- Leads the mains current of a 60 kVA stabilizer, 60,000 / 176 = 341 A continuous, from the customer's cable to the main breaker.
- Datum: the M10 bolt on the breaker's pad face; y to the rear, z up.
- Pad: in a pocket 32 mm wide, closed 14 mm below the bolt.
- Bypass link: M10 bolt at z = 41.5, its back at y = −5.
- Current transformer: window 30.5 × 10.5 mm, round the upright run from z = 68.5 to 98.5; it slips on from below.
- Control tap: M6 at y = 117.
- Insulator: top at y = 217, z = 135.5, with M8 thread, on an earthed rail 40 mm lower.
- Cable lug: on a front face at y = 287, one M10 bolt at z = 70.5 or 100.5, cable from below.
- Roof at z = 195; the next bar's edge is 45 mm from this bar's centreline.
- Air up to 40 °C. Build rate: 300 a year.

Cable and breaker both connect below the insulator's top, so the bar runs up, across and down again. One piece of copper ETP, bent twice and tinned, does this without a joint inside the run.

The section is 30 × 5 mm: 341 / 150 = 2.3 A/mm². Beside an 11 mm bolt hole 19 × 5 mm remains, which gives 3.6 A/mm² over a short length. The width of 30 mm passes the current transformer's window and enters the breaker's pocket with 1 mm on each side. The thickness of 5 mm fills the step between the pad and the bypass link, so both lie flat on the bar.

The breaker end stops 12.5 mm below its bolt, 1.5 mm clear of the pocket's floor. It is plain, so the current transformer can slip over it.

The level run rests on the insulator, 40 mm above the rail, and has a 9 mm hole there and a 6.6 mm hole for the tap. The bends have an inside radius of 5 mm, equal to the thickness.

The part in OpenSCAD (millimetres):

```openscad
// Input bar. Origin: the lower edge of the cable end's back, at y = 292, z = 55.5 from the brief's datum.
// The constants in y and z below count from the cabinet's front and floor, except BREAKER_PAD_Z and CHANGEOVER_PAD_Z,
// which count up from BREAKER_Z and CHANGEOVER_Z, the middles of the breaker and the changeover switch.

$fn = 96;
eps = 0.01;

CLEAR = [[3, 3.4], [4, 4.5], [5, 5.5], [6, 6.6], [8, 9], [10, 11], [12, 13.5]];
RAIL_H = 40;
RAIL_Z = [785, 1129];  // middles of the cabinet's lower and upper rails
POST_H = 40;
BAR_W = 30;
BAR_T = 5;
BAR_END = 15;  // bar end 30: holes 11, 15 from the end and 30 apart
BAR_HOLES = 30;
GEAR_Y = 250;  // face of the switch plate and the control chassis
BREAKER_PAD = 37;
BREAKER_PAD_Z = 113.5;
BREAKER_BAR_END = 12.5;
BREAKER_Z = 940;
CHANGEOVER_Z = 960;
CHANGEOVER_PAD_Z = 135;
TERMINAL_RAIL_Y = 430;  // the middle of its web, on top
TERMINAL_RAIL_Z = RAIL_Z[1] + RAIL_H / 2;
BRIDGE_Z = TERMINAL_RAIL_Z + POST_H + BAR_T;
TERMINAL_Y = 500;  // the front face that takes the cable lug
TERMINAL_Z = BRIDGE_Z - 85;  // the cable end's lower edge; a cable turns up to its lug on a radius of 137
TAP_Y = 330;

// A hole along z from the origin, open at both ends.
module drill(d, depth) {
    translate([0, 0, -eps])
        cylinder(d = d, h = depth + 2 * eps);
}

// Unit normal to the left of the line from a to b.
function left(a, b) = let (way = (b - a) / norm(b - a)) [-way.y, way.x];

// Arc of radius r in a left-hand bend at corner p, between runs with left normals a and b.
function bend(p, a, b, r, t) =
    let (
        centre = p + (a + b) * (2 * t / (1 + a * b)),
        start = atan2(-a.y, -a.x),
        turn = acos(a * b),
        steps = ceil($fn * turn / 360)
    )
    [for (i = [0 : steps])
        let (angle = start + turn * i / steps)
        centre + r * [cos(angle), sin(angle)]];

// Section of a sheet that lies to the left of the line through these corners, bent to the left with an inside radius of t.
module bent(points, t) {
    last = len(points) - 1;
    normals = [for (i = [0 : last - 1]) left(points[i], points[i + 1])];
    polygon([
        points[0],
        for (i = [1 : last - 1])
            each bend(points[i], normals[i - 1], normals[i], 2 * t, t),
        points[last],
        points[last] + t * normals[last - 1],
        for (i = [last - 1 : -1 : 1])
            let (arc = bend(points[i], normals[i - 1], normals[i], t, t))
            for (k = [len(arc) - 1 : -1 : 0]) arc[k],
        points[0] + t * normals[0]
    ]);
}

LINE_Y = GEAR_Y - BREAKER_PAD - BAR_T;
TERMINAL_HOLES = [for (k = [0, 1]) TERMINAL_Z + BAR_END + k * BAR_HOLES];

// A bar bent flat through points (y, z), with holes (y, z, thread) from its front faces and (y, thread) in its level run. Origin: the first point.
module bent_bar(points, holes, level_holes) {
    y0 = points[0][0];
    z0 = points[0][1];
    difference() {
        rotate([90, 0, 90])
            linear_extrude(BAR_W, center = true)
                bent([for (p = points) p - points[0]], BAR_T);
        for (hole = holes)
            translate([0, hole[0] - y0, hole[1] - z0])
                rotate([-90, 0, 0])
                    drill(lookup(hole[2], CLEAR), BAR_T);
        for (hole = level_holes)
            translate([0, hole[0] - y0, points[1][1] - z0 - BAR_T])
                drill(lookup(hole[1], CLEAR), 2 * BAR_T);
    }
}

// From a cable terminal over the rails and down to the switchgear.
function terminal_path(y, end) =
    let (back = TERMINAL_Y + BAR_T)
    [[back, TERMINAL_Z], [back, BRIDGE_Z], [y, BRIDGE_Z], [y, end]];

INPUT_PATH = terminal_path(LINE_Y, BREAKER_Z + BREAKER_PAD_Z - BREAKER_BAR_END);
LUG_HOLES = [for (z = TERMINAL_HOLES) [TERMINAL_Y, z, 10]];

module input_bar() {
    joints = [for (z = [BREAKER_Z + BREAKER_PAD_Z, CHANGEOVER_Z + CHANGEOVER_PAD_Z]) [LINE_Y, z, 10]];
    bent_bar(INPUT_PATH, concat(LUG_HOLES, joints), [[TAP_Y, 6], [TERMINAL_RAIL_Y, 8]]);
}

input_bar();
```
